The 150 g suction blower of a household robot, 48 mm across, has to be held near its tail without passing its hum to the plastic frame. Two half-round cradle walls of 52 mm diameter support it from below, their outer faces 12.8 mm apart, and the flat underside of the robot's deck, 26 mm above the blower's axis, shuts it in from above. An exhaust duct ends 0.5 mm beyond the cradle in a flat face with a 48.2 mm hole that must seal round the blower. The yearly need is 200,000, in warm, dusty air.

A soft sleeve can do both jobs, holding the blower and sealing the duct. Its section is constant, so it is cut from extruded EPDM tube and needs no mould.

The tube is 52 mm outside with a bore of 47 mm. Stretched over the 48 mm blower it grips by itself and grows to about 52.9 mm, so it also sits tight between the 52 mm cradle and the deck. About 2 mm of rubber is then left between the blower and the frame.

At 15 mm long it covers both cradle walls and stands 1.1 mm beyond them at each end. The duct's face, at 0.5 mm, therefore meets rubber and not the cradle, and presses the ring by 0.6 mm, so that its end closes the gap round the hole. A 14 mm ring would stand only 0.6 mm beyond the cradle and be pressed by 0.1 mm, less than the length of a cut rubber tube varies. The duct's designer is asked to keep the face at 0.5 mm, and not to move it out with the longer ring.

The part in FreeCAD (millimetres):

```python
"""Blower ring."""

import FreeCAD as App
import Part
from FreeCAD import Vector

THIN = 2.0
BLOWER_D = 48

RING_W = 15  # stands 1.1 beyond the cradle, so that the duct's face presses it by 0.6
RING_BORE = BLOWER_D - 1

base = Vector(0, 0, -RING_W / 2)
part = Part.makeCylinder(BLOWER_D / 2 + THIN, RING_W, base)
part = part.cut(Part.makeCylinder(RING_BORE / 2, RING_W, base))

result = part
Part.show(result)
```
